A roller door's curtain comes down at about 0.9 m/s into a slot in each post, and two of these parts, facing each other, must lead in its 0.8 fabric and the 4 thick tongues that lie on it, even when they arrive 20 off their plane, and let them out again upward. Measured from the curtain's plane at the top of the post's brushes, each part lies against the inside of a steel flange with clearance holes for 4.2 tapping screws 24 off the plane, 10 and 30 up; the brush carriers below begin 14 off the plane, and the post's inner face is 36.5 off, with a bend of radius 3 in the corner. The wound curtain leaves 80 of height, it is 5 to 40 °C, and 960 are needed a year.

Fabric and tongues rub along this part at every run, so it is acetal, which slides well without grease. The shape is the same through its thickness, so it is laser-cut from 8 plate and needs no mould. Being alike on both faces, one piece serves either side of the slot and either post.

The upper slope starts 26 off the curtain's plane, 65 up, and leads in to the throat. There the tip is rounded to a radius of 20 and stands about 7 off the plane, so two guides leave 14 for a tongue and fabric of 4.8 together. Below the throat the edge slopes back to 15 at the foot, so a tongue on its way up meets a slope and not a step.

The back ends at 32, short of the post's bend, which starts at 33.5. Two 3.3 holes take the tapping screws. Tumbling rounds the cut edges, which would otherwise scrape the fabric.

CAD program (build123d, mm):

```python
"""Entry guide. Two make a funnel at the top of a post, which leads the fabric and the wind bars' tongues in between the brushes."""

from build123d import *

FUNNEL = [(15, 0), (5, 20), (26, 65)]  # foot, throat and mouth of an entry guide: from the curtain's plane, and above the brush
FUNNEL_BACK, FUNNEL_T, FUNNEL_R, FUNNEL_SCREWS = 32, 8, 20, [(24, 10), (24, 30)]
PILOT = {2.9: 2.3, 4.2: 3.3}  # for tapping screws
CUT = Mode.SUBTRACT


def rod(d, z0, z1, places=((0, 0),), mode=Mode.ADD):
    with Locations(*places):
        with Locations((0, 0, (z0 + z1) / 2)):
            Cylinder(d / 2, abs(z1 - z0), mode=mode)


def holes(d, places, reach=4):
    """Holes that reach so far to both sides of their places."""
    rod(d, -reach, reach, places, CUT)


def drill(pattern, reach=4):
    """A pattern lists diameters, each with the places of its holes; their z points out of the face."""
    for d, places in pattern:
        holes(d, places, reach)


FUNNEL_HOLES = [(PILOT[4.2], [Pos(x, y, FUNNEL_T / 2) for x, y in FUNNEL_SCREWS])]

with BuildPart() as piece:
    with BuildSketch() as outline:
        Polygon((FUNNEL_BACK, 0), (FUNNEL_BACK, FUNNEL[-1][1]), *FUNNEL[::-1], align=None)
        fillet(outline.vertices().sort_by(Axis.X)[1:], 2)
        fillet(outline.vertices().sort_by(Axis.X)[0], FUNNEL_R)
    extrude(amount=FUNNEL_T / 2, both=True)
    drill(FUNNEL_HOLES, FUNNEL_T)

result = piece.part
```
